- Innermost piece of a gimbal that turns a sliding, tilting 5 mm spline shaft in a robot's wrist.
- Datum: gimbal centre, z up along the shaft.
- It swings on two flanged bearings (7 mm outside, flange 8.1 × 0.8) along y, whose outer faces are 21.6 mm apart.
- The ring around it has a 26 mm bore; tilt is up to 25 degrees. From 12 mm below the centre to 10 mm above it, a 38 mm bore surrounds both.
- It holds the shaft's nut, 12 mm across and 20 mm long, with its middle at z = −77. The nut has a keyway for a key 2.5 × 2.5 × 8.
- A 10 mm collar on the shaft's upper end must come to rest at z = −65.
- Torque 1.4 N m.
- 300 a year.

The nut sits far below the bearings, so the ring runs on downward as a sleeve. One turned piece of 6061-T6 keeps nut and gimbal in line, and 1.4 N m is a light load for it.

The head is 20 mm across, which puts the bearings' flanges at 21.6 mm over their faces. It is 14 mm tall with 1 mm chamfers, so its corners swing within 23.4 mm, inside the 26 mm bore.

The sleeve is 16 mm outside with a 2 mm wall round the nut. Tilted by 25 degrees, it still clears the 38 mm bore. The nut enters from below and stops on a 2 mm shoulder at z = −67. The shoulder's 8 mm hole lets the shaft through but stops the collar at z = −65.

A slot through the wall lets the key be bonded in from outside. The sleeve and the nut's seat are turned in one chucking.

The model, in CadQuery:

```python
"""Inner ring."""

import cadquery as cq

CROSS_SEAT_D = 6.99
NUT_DROP, NUT_SLEEVE_D, NUT_SHOULDER = 77, 16, (8, 2)  # the nut's middle below the gimbal's; bore and width of the shoulder above it
NUT_D = 12
NUT_L = 20
KEYWAY = (1.2, 2.5, 8)
INNER_D = 20
INNER_W = 14
SLIP = 0.04

NUT_LOW, NUT_TOP = -NUT_DROP - NUT_L / 2, -NUT_DROP + NUT_L / 2
COLLAR_SEAT = NUT_TOP + NUT_SHOULDER[1]
INNER_RING = [((NUT_D + SLIP) / 2, NUT_LOW), (NUT_SLEEVE_D / 2, NUT_LOW), (NUT_SLEEVE_D / 2, -INNER_W / 2), (INNER_D / 2, -INNER_W / 2), (INNER_D / 2, INNER_W / 2), (NUT_D / 2, INNER_W / 2),
              (NUT_D / 2, COLLAR_SEAT), (NUT_SHOULDER[0] / 2, COLLAR_SEAT), (NUT_SHOULDER[0] / 2, NUT_TOP), ((NUT_D + SLIP) / 2, NUT_TOP)]
KEY_WINDOW = cq.Plane(origin=(NUT_SLEEVE_D / 2, 0, -NUT_DROP), xDir=(0, 0, 1), normal=(1, 0, 0))


def make_inner_ring():
    """Runs on as a sleeve, with the nut in its lower end; the key is bonded in through a window."""
    piece = (
        cq.Workplane("XZ")
        .polyline(INNER_RING).close()
        .revolve(360, (0, 0, 0), (0, 1, 0))
        .edges(cq.selectors.RadiusNthSelector(-1)).chamfer(1)
        .faces(">Z").edges(cq.selectors.RadiusNthSelector(0)).chamfer(1)
        .faces("<Z").edges(cq.selectors.RadiusNthSelector(0)).chamfer(0.3)
        .faces("<Z").edges(cq.selectors.RadiusNthSelector(-1)).chamfer(0.5)
    )
    cross_seat = cq.Workplane("XZ").circle(CROSS_SEAT_D / 2).extrude((INNER_D + 1) / 2, both=True)
    window = (
        cq.Workplane(KEY_WINDOW)
        .slot2D(KEYWAY[2] + KEYWAY[1], KEYWAY[1])
        .extrude(-NUT_SLEEVE_D / 4)
    )
    return piece.cut(cross_seat).cut(window)


result = make_inner_ring()
```
